An insulating cap is needed for each end of each tooth in a twelve-tooth motor core. Datum: the core's end face, shaft axis at the origin, tooth along +X.

- Tooth: 5 mm wide from x = 17.7 to 31.2. Core bore radius 16.5 mm, outside radius 36 mm, neighbouring teeth at 30°, slot mouths 2.2 mm.
- The core has a 1.5 mm hole at x = 32.2.
- Coil: 0.67 mm wire between x = 18.1 and 30.8. It stands 5.0 mm above the core at its inner end and 8.4 mm at its outer end.
- Slot film stands 2.5 mm above the core along both flanks of the tooth.
- At the wiring board's end of the motor only: two 1 mm terminal pins at (32.6, ±5.6). Each wire end is wrapped 1.6 mm high round its pin.
- A wiring board rests 8.9 mm above the core at one end of the motor.
- At four of the teeth an aluminium sleeve is pushed in lengthways after winding and runs past both caps. Its key, 4.1 mm wide, lies behind the tooth and comes in to x = 34.56.
- The rotor turns inside the bore.
- 230 V, up to about 116 °C, later buried in moulded resin.
- 1.2 million a year.

At 1.2 million a year this has to be a simple moulding that parts on its underside. PBT-GF30 V0 insulates and stays stiff at winding heat.

A bridge 5 mm wide and 3.5 mm high covers the tooth. It stands 1 mm above the slot film, and its upper edges are rounded to 0.8 mm for the wire. At the bore a guard 5.5 mm high holds back the 5.0 mm coil end. The guard's inner face lies at 16.7 mm, 0.2 mm outside the bore.

The outer rim rises to 8.9 mm in the middle, above the 8.4 mm coil, and carries the board there. Beside that it drops to 6 mm, which leaves 2.9 mm under the board for the 1.6 mm wrap. The pins press into holes 3 mm deep with about 0.9 mm of wall on each side. A 1.4 mm peg in the core's 1.5 mm hole places the cap. It is loose there and lets the cap turn, so the winding fixture has to hold the cap until the coil ties it down.

The rim has a flat across its back at x = 34.2 mm, which leaves 0.36 mm to the sleeves' keys. A back that stayed round, at 34.5 mm, would leave only 0.06 mm. The peg's play can take 0.05 mm of that, and moulding tolerance the rest, so a key could catch on the rim. With the flat, 0.31 mm is left after the peg's play.

CAD program (CadQuery, mm):

```python
"""End insulator. Caps one end of the tooth along +X. The slot film stands up along its flanks; its rim holds the coil's two terminal pins, and its wall carries the wiring board."""

import math
import cadquery as cq

SLOTS = 12
TOOTH_W = 5
SHOE = 17.7
YOKE = 31.2
SLOT_MOUTH = 2.2
CORE_PEG_U = 32.2
CORE_PEG_D = 1.4
LINER_T = 0.35
LINER_GAP = 0.1
BRIDGE_H, BRIDGE_R, GUARD_T, GUARD_H, RIM_D, RIM_H, WALL_W, WALL_H, INSULATOR_DRAFT = 3.5, 0.8, 1, 5.5, 69, 6, 7.6, 8.9, 0.6
TAIL_U = 32.6
TAIL_V = 5.6
TAIL_IN = 3
PIN_D = 1
PEG_L = 2
RIM_BACK = 34.2  # the sleeves' keys come in to 34.56
HALF_SLOT = 180 / SLOTS


def rise(length, angle):
    return length * math.tan(math.radians(angle))


TAIL_PAIR = [(TAIL_U, -TAIL_V), (TAIL_U, TAIL_V)]


def level(z):
    return cq.Workplane("XY", origin=(0, 0, z))


def tooth_side(u, gap=LINER_GAP + LINER_T):
    """How far from the tooth's middle a line lies at u that keeps the gap from the slot's middle; the default gap leaves room for the slot film, which is folded over the coil."""
    return rise(u, HALF_SLOT) - gap / math.cos(math.radians(HALF_SLOT))


rim = (
    level(0)
    .circle(RIM_D / 2)
    .extrude(WALL_H, taper=INSULATOR_DRAFT)
    .intersect(
        level(0)
        .center(YOKE + RIM_D / 2, 0)
        .rect(RIM_D, 2 * tooth_side(YOKE))
        .extrude(WALL_H, taper=INSULATOR_DRAFT)
    )
)

wall_sides = (
    level(WALL_H)
    .pushPoints([(TAIL_U, WALL_W), (TAIL_U, -WALL_W)])
    .rect(WALL_W, WALL_W)
    .extrude(RIM_H - WALL_H, taper=1)
)

# the flat across the rim's back, which lets the sleeves' keys pass
flat = (
    cq.Workplane("XZ")
    .polyline([
        (RIM_BACK, 0),
        (RIM_BACK + WALL_W, 0),
        (RIM_BACK + WALL_W, WALL_H + 1),
        (RIM_BACK - rise(WALL_H + 1, 1), WALL_H + 1),
    ])
    .close()
    .extrude(RIM_D / 2, both=True)
)

bridge = (
    cq.Workplane("YZ", origin=(SHOE - GUARD_T / 2, 0, 0))
    .center(0, BRIDGE_H / 2)
    .rect(TOOTH_W, BRIDGE_H)
    .extrude(YOKE - SHOE + GUARD_T)
    .edges("|X and >Z")
    .fillet(BRIDGE_R)
)

# the guard keeps the coil's end out of the bore
guard = (
    level(0)
    .center(SHOE - GUARD_T / 2, 0)
    .rect(GUARD_T, 2 * tooth_side(SHOE - GUARD_T, SLOT_MOUTH / 2))
    .extrude(GUARD_H, taper=INSULATOR_DRAFT)
)

peg = (
    level(0)
    .center(CORE_PEG_U, 0)
    .circle(CORE_PEG_D / 2)
    .extrude(-PEG_L, taper=1)
    .faces("<Z")
    .edges()
    .chamfer(0.3)
)

pin_holes = level(RIM_H).pushPoints(TAIL_PAIR).circle(PIN_D / 2).extrude(-TAIL_IN)

result = (
    rim.cut(wall_sides)
    .cut(flat)
    .union(bridge)
    .union(guard)
    .union(peg)
    .cut(pin_holes)
)
```
